The piston in a boost-driven wastegate actuator stands between a spring and a rolling diaphragm. Datum is the upper face of the spring's seat.

- Spring: 29 mm outside, 23.4 mm inside. It is 35 mm long with the gate shut, and pushes with 148 N.
- The piston should start to move at 1.2 bar. Boost can reach 2.5 bar.
- Can: 44 mm bore. The diaphragm is 1.1 mm thick, lies over the piston and rolls in the gap between piston and can, which must be 4 mm or more.
- Rod: 6 mm, with a head 12 mm across and 2 mm thick, to be fixed inside the piston. It pulls with up to 174 N.
- The stroke is 11.6 mm. The piston itself should stop on the spring's seat just after that.

Moist air, up to 200 C. 20,000 a year.

The diameter follows from the opening pressure. To balance 148 N at 1.2 bar takes 1,233 mm², an effective diameter of 39.6 mm. A rolling diaphragm works at about the mean of piston and bore, so the piston is 35 mm in a 44 mm can. That leaves a 4.5 mm gap for the fold and 2 mm round the spring inside.

It is a plain cup, deep drawn from 1 mm DC01 steel in two draws, since the blank is nearly twice the cup's diameter. The crown's inside lies 35 mm above the seat, where the spring ends, and gives the rod's head a flat place for a projection weld. Zinc plating follows the weld.

The skirt is the stop: it ends 11.7 mm above the seat, 0.1 mm more than the stroke. The crown's edge is rounded to 3 mm so that the diaphragm isn't cut.

The model, in CadQuery:

```python
"""Piston. z = 0 lies 5 mm below the upper face of the spring's seat."""

import cadquery as cq
from math import radians, sin

LEVER = 21
SWING = 32
SHEET = 1
PISTON_R = 17.5
Z_CROWN = 41
SEAT_T = 3
STROKE = 2 * LEVER * sin(radians(SWING / 2))
Z_SKIRT = 2 * SHEET + SEAT_T + STROKE + 0.1

result = (
    cq.Workplane("XY", origin=(0, 0, Z_SKIRT))
    .circle(PISTON_R)
    .extrude(Z_CROWN - Z_SKIRT)
    .faces(">Z")
    .edges()
    .fillet(3)
    .faces("<Z")
    .shell(-SHEET)
)
```
